In a stationary screwdriving module, this piece joins the upright base to the bracket that carries the nose, and takes the end stops of a sprung slide. Distances run forward from the base's front face, sideways from the centre plane and up from the base's lower end.

- Base: 54 wide, with a round relief in the middle of its front face, 8 wide and 8 high from the lower end, that runs on into this piece. Bracket's rear face: 41 forward.
- Two M5 tie screws run from base to bracket, 9.5 each side, 8 up.
- 3 mm dowels stand out 5: from the base at 23.5 each side, from the bracket at 15 each side, all 8 up.
- M5 vertical screw at 21.5 forward. Its nut plate, 6 thick, lies below: two 10.6 discs at 21.5 and 9.5 forward, joined by a 7 wide waist.
- Rubber pad 10 x 2 at 34 forward, struck from above by an M5 hexagon head.
- Loads: 165 N down at 74 forward with 141 N up on the vertical screw; or 240 N down on the pad.
- Indoor use, oil mist; 600 a year.

The block has to hold three neighbours square to each other; strength is secondary. 165 N x 74 mm is 12 N m, which over a 54 x 16 section gives about 5 MPa. So it is 6061-T6, milled from plate and black anodised, 16 mm thick with the tie screws at mid-height.

The tie holes are 5.5 mm and run the full 41 mm. The nut plate's pocket comes from below, 6.5 deep with 0.2 mm play all round, so the plate cannot turn and stays inside the lower face. It leaves 1.5 mm to each tie hole. The 8 mm relief in the rear face, as deep as the pocket, continues the base's and leaves a wall of 0.8 mm to the pocket at the thinnest place. The pad lies in an 11 mm pocket, 5 deep, which also takes in most of the screw's head and saves height.

Dowel holes are reamed to 3.05 for a slip fit, 5.5 deep, because the pins are pressed into the neighbours. The front upright corners have 2 mm chamfers. Two M3 holes are tapped in one side.

The part in CadQuery (millimetres):

```python
"""End block. x runs rearward from the line of the 165 N load: the base's front face is at x = 74, so a place's distance forward is 74 - x."""

import math
import cadquery as cq

BASE_X = 74
BASE_W = 54
EDGE = 0.6
LEAD = 0.3
END_X, END_T = 33, 16
TIE_Y = 9.5
BASE_DOWEL_Y = 23.5
NOSE_DOWEL_Y = 15
DOWEL_SLIP = 3.05
DOWEL_L = 10
END_SIDE_HOLES, RELIEF_D = (43, 49), 8
NUT_PLATE_X = (52.5, 64.5)
NUT_PLATE_R = 5.3
NUT_PLATE_WAIST = 7
NUT_PLATE_SEAT = 6.5
DEPTH_X = 40
PAD_D = 10
PAD_SINK = 5
FLOAT_X = NUT_PLATE_X[0]
X, Y, Z = cq.Vector(1, 0, 0), cq.Vector(0, 1, 0), cq.Vector(0, 0, 1)
PITCH = {2.5: 0.45, 3: 0.5, 4: 0.7, 5: 0.8, 6: 1, 8: 1.25}
CLEARANCE = {3: (3.4, 6), 4: (4.5, 7.5), 5: (5.5, 9.5)}  # hole and counterbore


def drill(body, spots, way, *steps, point, lead=0):
    """Stepped blind holes from the spots along a level way; a step is (diameter, depth), point the drill's angle."""
    (d, depth), (core, core_depth) = steps
    mouth = [(d / 2 + lead, 0), (d / 2, lead)] if lead else [(d / 2, 0)]
    tip = core_depth + core / 2 / math.tan(math.radians(point / 2))
    profile = [(0, 0), *mouth, (d / 2, depth), (core / 2, depth), (core / 2, core_depth), (0, tip)]
    for spot in spots:
        plane = cq.Plane(origin=spot, xDir=Z, normal=Z.cross(way))
        body = body.cut(cq.Workplane(plane).polyline(profile).close().revolve(360, (0, 0), (0, 1)))
    return body


def tap(body, spots, way, d, depth):
    """Blind threads, drilled two pitches deeper."""
    return drill(body, spots, way, (d, depth), (d - PITCH[d], depth + 2 * PITCH[d]), point=140)


def ream(body, spots, way, d, depth):
    """Blind dowel holes with a lead-in."""
    return drill(body, spots, way, (d, depth), (d - 0.2, depth + 0.6), point=140, lead=LEAD)


def both(y):
    return -y, y


def nut_plate(play):
    middle = sum(NUT_PLATE_X) / 2
    return (
        cq.Workplane("XY")
        .pushPoints([(x, 0) for x in NUT_PLATE_X])
        .circle(NUT_PLATE_R + play)
        .extrude(NUT_PLATE_SEAT)
        .union(
            cq.Workplane("XY", origin=(middle, 0, 0))
            .rect(NUT_PLATE_X[1] - NUT_PLATE_X[0], NUT_PLATE_WAIST + 2 * play)
            .extrude(NUT_PLATE_SEAT)
        )
        .edges("|Z")
        .filter(lambda e: NUT_PLATE_X[0] < e.Center().x < NUT_PLATE_X[1])
        .fillet(2.5 - play)
    )


end = (
    cq.Workplane("XY", origin=(END_X, 0, 0))
    .box(BASE_X - END_X, BASE_W, END_T, centered=(False, True, False))
    .edges("|Z and <X")
    .chamfer(2)
    .faces("|Z")
    .edges()
    .chamfer(EDGE)
    .cut(nut_plate(0.2))
    .cut(cq.Workplane("XY", origin=(BASE_X + 0.8, 0, 0)).circle(RELIEF_D / 2).extrude(NUT_PLATE_SEAT))
    .cut(cq.Workplane("XY", origin=(FLOAT_X, 0, 0)).circle(CLEARANCE[5][0] / 2).extrude(END_T))
    .cut(cq.Workplane("XY", origin=(DEPTH_X, 0, END_T)).circle((PAD_D + 1) / 2).extrude(-PAD_SINK))
    .cut(
        cq.Workplane("YZ", origin=(END_X, 0, END_T / 2))
        .pushPoints([(y, 0) for y in both(TIE_Y)])
        .circle(CLEARANCE[5][0] / 2)
        .extrude(BASE_X - END_X)
    )
)
end = ream(end, [(BASE_X, y, END_T / 2) for y in both(BASE_DOWEL_Y)], -X, DOWEL_SLIP, DOWEL_L / 2 + 0.5)
end = ream(end, [(END_X, y, END_T / 2) for y in both(NOSE_DOWEL_Y)], X, DOWEL_SLIP, DOWEL_L / 2 + 0.5)
end = tap(end, [(x, -BASE_W / 2, END_T / 2) for x in END_SIDE_HOLES], Y, 3, 6)

result = end
```
